At the top of an outdoor cabinet's welded frame, one rail at the front and one at the rear tie together two side rails, 40 mm high, whose inner faces are 817 mm apart. A ceiling lid lies on all four rails in a bed of sealant and has to be drawn down on each cross rail by M5 screws, through holes 200 mm either side of the middle and on the rail's centre line; the rear wall lies against the back of the rear rail. When the empty cabinet of 310 kg hangs on two of its lifting points, slings at 45° squeeze the side rails together with up to 1.5 kN, acting about 130 mm above the rails' centre line; rain reaches the lid's edges, and 1000 rails are needed a year.

The crane bends this rail with 1.5 kN × 130 mm = 195 N·m at most. On a 40 × 40 × 2.5 mm tube, with 3.9 cm³ left at a screw hole, that is some 50 MPa.

The wall thickness comes from the ceiling screws instead. Nobody can hold a nut inside a closed tube, so the M5 threads are tapped into the wall itself, and 2.5 mm gives them three turns; a 1.5 mm wall would give fewer than two. The two holes pass through the top wall only, so water that gets past a screw ends in the tube and not in the cabinet.

At 40 mm high the rail is level with the side rails, and the lid's sealant lies on one plane all round. The holes are symmetrical about the middle, so one part serves front and rear. It is S235 tube, sawn square, drilled and tapped, and coated after welding with the threads masked.

The part in FreeCAD (millimetres):

```python
"""Cross top rail."""

import FreeCAD as App
import Part
from FreeCAD import Vector

T = 1.5
WIDTH = 900
DEPTH = 1200
TUBE, TUBE_R = 40, 3  # frame
TOP_WALL = 2.5
GUTTER = 40
WALL_X = WIDTH / 2 - T  # inner face of the side walls
FRAME_X, CLEAR_W = WALL_X - TUBE / 2, 2 * (WALL_X - TUBE)
FRAME_Y0, FRAME_Y1 = GUTTER + T, DEPTH - T
CEILING_PITCH = 350
CEILING_SPREAD = 400
CEILING_SCREWS = [*[(s * FRAME_X, DEPTH / 2 + k * CEILING_PITCH) for s in (-1, 1) for k in (-1, 0, 1)],
                  *[(s * CEILING_SPREAD / 2, y) for s in (-1, 1) for y in (FRAME_Y0 + TUBE / 2, FRAME_Y1 - TUBE / 2)]]
RACK_Y0 = FRAME_Y0 + 80


def rounded_bar(w, h, length, r):
    """Solid bar along X about the origin, its long edges rounded."""
    bar = Part.makeBox(length, w, h, Vector(-length / 2, -w / 2, -h / 2))
    return bar.makeFillet(r, [e for e in bar.Edges if e.BoundBox.XLength > length / 2])


def tube(w, h, length, wall):
    """Rectangular steel tube along X about the origin."""
    outside = rounded_bar(w, h, length, TUBE_R)
    inside = rounded_bar(w - 2 * wall, h - 2 * wall, length, TUBE_R - wall)
    return outside.cut(inside)


rail = tube(TUBE, TUBE, CLEAR_W, TOP_WALL)
holes = [Part.makeCylinder(5 / 2, TOP_WALL + 2, Vector(x, 0, TUBE / 2 - TOP_WALL - 1))
         for x, y in CEILING_SCREWS if y < RACK_Y0]  # M5
rail = rail.cut(holes)

result = rail
Part.show(result)
```
